- Covers a window in the side of a robot's arm and carries the paint and air regulators.
- Datum: the window's centre, x across and y along the arm. The window is 216 × 160 mm, in a flat pad of 256 × 198 mm.
- The pad has eight M6 threads at (±86, ±88) and (±118, ±55).
- Three regulators, 0.38 kg each, centred at (76, -20), (12, 25) and (-54, 45). Each has two M5 screws 22 mm to either side along x.
- One hose clamp at (-66, -52), with M5 screws 27 mm to either side along x.
- Behind the window run chains: no nuts or long screw ends there.
- Paint, thinner and wiping every day.
- 200 a year.

One flat plate does both jobs: at 256 × 200 mm, with 14 mm corners, it covers the whole pad, and it holds the fittings.

All eight M5 screws land inside the window, where loose nuts could fall among the chains. So the threads are cut in the plate itself. At 4.76 mm thick it gives M5 nearly a full diameter of thread, about six turns, which is ample for regulators of 0.38 kg. The thickness also keeps the plate flat between its eight M6 screws.

Stainless 304 stays bare. Paint would be scraped off round the regulators and softened by thinner. Laser cutting makes the outline and all sixteen holes in one go, so the positions need no jig; then the M5 holes are tapped and the plate is tumbled to take the edge off for the wiping hand.

The model, in OpenSCAD:

```openscad
// Valve plate.

$fn = 96;

CLEAR_6 = 6.6;
eps = 0.01;

function corners(a, b, about = [0, 0]) =
    [for (i = [-1, 1], j = [-1, 1]) about + [i * a, j * b]];

PAD_SIZE = [256, 200];
PAD_R = 14;
SIDE_T = 4.76;
SIDE_SCREWS = concat(corners(86, 88), corners(118, 55));
VALVES = [[76, 20], [12, -25], [-54, -45]];
VALVE_SCREWS = [[0, -22], [0, 22]];
CLAMP_HOLES = [[0, -27], [0, 27]];
TOP_CLAMP = [-66, 52];
FITTING_D = 5;

// A fitting's holes on a plate of the far side, whose Y points down.
function upright(points, at) =
    [for (p = points) [at[0] + p[1], -at[1] + p[0]]];

module holes(points, d, depth) {
    for (p = points)
        translate([p[0], p[1], -eps])
            cylinder(d = d, h = depth + 2 * eps);
}

module side_outline() {
    offset(r = PAD_R)
        square(PAD_SIZE - 2 * [PAD_R, PAD_R], center = true);
}

difference() {
    linear_extrude(SIDE_T)
        side_outline();
    holes(SIDE_SCREWS, CLEAR_6, SIDE_T);
    for (at = VALVES)
        holes(upright(VALVE_SCREWS, at), FITTING_D, SIDE_T);
    holes(upright(CLAMP_HOLES, TOP_CLAMP), FITTING_D, SIDE_T);
}
```
